We need a cover for the power outlet on a servo motor's side. It squeezes a seal, anchors the lead and stops the phase plug from working loose.

Datum: middle of the outlet on the housing's flat side, x across, y toward the shaft, z outward. The flat is 34 mm wide; height is limited to 16 mm. M2.5 threads lie at (±8.1, -2.6), for screws 12 mm long that should enter 4 mm. A 1.5 mm rubber seal lies on the housing and must be squeezed to 1.2 mm.

The 6.8 mm lead leaves toward +y with its middle at z 6.4, in a rubber grommet 2.5 mm long and 4.55 mm in radius. A metal collar on the lead, 12 mm wide and 1.2 mm thick, spans z 1.4 to 11.4, starts 3.8 mm inside the outer wall, and must take pull, push and twist. The plug's back, 11.6 x 3.8 mm, lies at y -7.5, z 2.8. Wires arch up to z 10.2. Mains voltage, splashed coolant, 50,000 a year.

The cover insulates live plugs and takes tugs on the lead, so it is moulded in PA6-GF30 V0, stiff and flame-retardant. All of its inside is open toward the housing, so the mould simply opens and shuts.

It measures 21.4 x 24.8 mm and ends at z 13, with 1.5 mm walls and 1 degree of draft, or 0.6 in the collar's slot and on the ribs. That leaves the wires a roof at z 11.5. Two feet reach the metal and hold the rim at z 1.2, so the squeeze does not depend on how hard the screws are driven. The screw seats lie at z 8, which gives 4 mm of thread.

The outlet arch has a radius of 4.4 mm and presses on the larger grommet. Behind it the collar stands in a slot with 0.1 mm of play on each side at the roof, and 0.2 mm at the collar's foot. The slot's faces take pull and push, its ends twist.

Two ribs, 1.2 mm thick, come down from the roof to z 3.0, 0.2 mm above the plug, so it cannot back out.

The part in CadQuery (millimetres):

```python
"""Power cover."""

import math
import cadquery as cq

FRAME = 60
MOULD_DRAFT = 1
MOULD_R = 0.5
SHEET = 0.35
SHEETS = 87
STACK = SHEET * SHEETS
Z_STACK = 55.1
Z_MIDDLE = Z_STACK + STACK / 2
CHEEK_REACH = (3, 4.5)  # beyond the stack: at the bore, at the yoke
BOBBIN_L = STACK + 2 * CHEEK_REACH[1]
BOARD_T = 1.6
Z_RING = Z_MIDDLE - BOBBIN_L / 2 - BOARD_T
PHASE_MOUTH = -22.3
PHASE_AXIS = 3.3  # of its contacts, from the connection ring
PHASE_PITCH = 4.2
PHASE_PLUG = (11.6, 15, 3.8)
PHASE_PLUG_DEPTH = 4.5
COVER_WALL = 1.5
GASKET_T = 1.5
SQUEEZE = 0.3
COVER_BASE = GASKET_T - SQUEEZE
COVER_BOSS_R = 3.1
COVER_FOOT_R = 2.2  # bears on the metal round each screw, and so sets the gasket's squeeze
COVER_HOLE = 2.7
POWER_CABLE = 6.8
POWER_COVER = (21.4, 24.8, 13)
POWER_COVER_R = 1
Z_POWER = 53.2
POWER_SCREW = (8.1, -2.6)
POWER_RECESS_R = 3.6
POWER_SEAT = 8
POWER_OUTLET = (4.4, 6.4)  # radius of the arch that squeezes the grommet, and its middle's height over the face
POWER_COLLAR = 12  # width of the ferrule's collar
Z_WINDOW = Z_RING - PHASE_AXIS
KEEPER = (1.2, 0.2)  # two ribs keep the phase plug in its header: thickness, play
GROMMET_L = 2.5
FERRULE = (5.5, 0.4, 0.3)  # length, wall, how deep the crimp bites the jacket
COLLAR_T = 1.2
COLLAR_PLAY = 0.1
COLLAR_FOOT = GASKET_T - COLLAR_PLAY  # it stands on the gasket
ANCHOR_RIB = 1.2  # before and behind the collar, and at both its flats
COLLAR_AT = GROMMET_L + ANCHOR_RIB + COLLAR_PLAY
ANCHOR_L = COLLAR_AT + COLLAR_T + COLLAR_PLAY + ANCHOR_RIB
JACKET_END = GROMMET_L + FERRULE[0]


def polar(radius, angle):
    return radius * math.cos(math.radians(angle)), radius * math.sin(math.radians(angle))


POWER_SCREWS = [(side * POWER_SCREW[0], POWER_SCREW[1]) for side in (1, -1)]
POWER_NOSE = (0, POWER_COVER[1] / 2, 0)


def rounded_rectangle(width, height, radius):
    return cq.Sketch().rect(width, height).vertices().fillet(radius).reset()


def slot_centres(radius):
    """Middles of the round-ended slots about the screws, open toward the sides."""
    return [(x + math.copysign(2 * radius, x), y) for x, y in POWER_SCREWS]


def arch(radius, height, length):
    """Room for a grommet, from the mouth inward: round above, and drafted down to the face."""
    x, y = polar(radius, 2 * MOULD_DRAFT)
    foot = x + (height + y) * y / x
    return (
        cq.Workplane("XZ", origin=POWER_NOSE)
        .moveTo(x, height + y)
        .lineTo(foot, 0)
        .lineTo(-foot, 0)
        .lineTo(-x, height + y)
        .threePointArc((0, height + radius), (x, height + y))
        .close()
        .extrude(length)
    )


def power_room(boss_radius):
    return (
        cq.Sketch()
        .rect(POWER_COVER[0] - 2 * COVER_WALL, POWER_COVER[1] - 2 * COVER_WALL)
        .push([POWER_NOSE[:2]])
        .rect(POWER_COLLAR + 2 * (COLLAR_PLAY + ANCHOR_RIB), 2 * ANCHOR_L, mode="s")
        .reset()
        .vertices(">>Y[1]")
        .fillet(MOULD_R)
        .reset()
        .vertices("<X or >X")
        .fillet(COVER_WALL / 2)
        .reset()
        .push(slot_centres(boss_radius))
        .slot(4 * boss_radius, 2 * boss_radius, mode="s")
        .reset()
    )


def hollow(boss_radius, top):
    return (
        cq.Workplane("XY", origin=(0, 0, COVER_BASE))
        .placeSketch(power_room(boss_radius))
        .extrude(top - COVER_WALL - COVER_BASE, taper=MOULD_DRAFT)
    )


def lead_seat():
    """Room for a lead's grommet and ferrule. The collar's slot takes pull and push on its faces, and twist on its ends."""
    radius, height = POWER_OUTLET
    top = 2 * height - COLLAR_FOOT + COLLAR_PLAY
    slot = (
        cq.Workplane("XY", origin=(0, POWER_NOSE[1] - COLLAR_AT - COLLAR_T / 2, top))
        .placeSketch(rounded_rectangle(POWER_COLLAR + 2 * COLLAR_PLAY, COLLAR_T + 2 * COLLAR_PLAY, 2 * COLLAR_PLAY))
        .extrude(-top, taper=-0.6 * MOULD_DRAFT)
    )
    return (
        arch(radius, height, GROMMET_L)
        .union(arch(POWER_CABLE / 2 + FERRULE[1] + COLLAR_PLAY, height, JACKET_END + COLLAR_PLAY))
        .union(slot)
    )


def power_hollow():
    """The inside of the cover: slim bosses up to the screws' seats, and wider ones round their recesses."""
    roof, plug_back = POWER_COVER[2] - COVER_WALL, PHASE_PLUG[1] - PHASE_PLUG_DEPTH - PHASE_MOUTH - FRAME / 2
    wall, plug = -POWER_COVER[1] / 2, Z_WINDOW - Z_POWER
    keepers = (
        cq.Workplane("XY", origin=(0, (wall + plug) / 2, roof))
        .rarray(PHASE_PITCH, 1, 2, 1)
        .rect(KEEPER[0], plug - wall)
        .extrude(plug_back + KEEPER[1] - roof, taper=0.6 * MOULD_DRAFT)
    )
    return (
        hollow(COVER_BOSS_R, POWER_SEAT)
        .union(hollow(POWER_RECESS_R + 1.2, POWER_COVER[2]))
        .faces(">Z")
        .edges()
        .fillet(MOULD_R)
        .cut(keepers)
        .union(lead_seat())
    )


height = POWER_COVER[2]
recesses = (
    cq.Workplane("XY", origin=(0, 0, height))
    .pushPoints(slot_centres(POWER_RECESS_R))
    .slot2D(6 * POWER_RECESS_R, 2 * POWER_RECESS_R)
    .extrude(POWER_SEAT - height, taper=MOULD_DRAFT)
)
feet = cq.Workplane("XY").pushPoints(POWER_SCREWS).circle(COVER_FOOT_R).extrude(COVER_BASE, taper=-2 * MOULD_DRAFT)
holes = cq.Workplane("XY").pushPoints(POWER_SCREWS).circle(COVER_HOLE / 2).extrude(height)

result = (
    cq.Workplane("XY", origin=(0, 0, COVER_BASE))
    .placeSketch(rounded_rectangle(*POWER_COVER[:2], POWER_COVER_R))
    .extrude(height - COVER_BASE, taper=MOULD_DRAFT)
    .faces(">Z")
    .edges()
    .fillet(MOULD_R)
    .cut(power_hollow())
    .cut(recesses)
    .union(feet)
    .cut(holes)
)
```
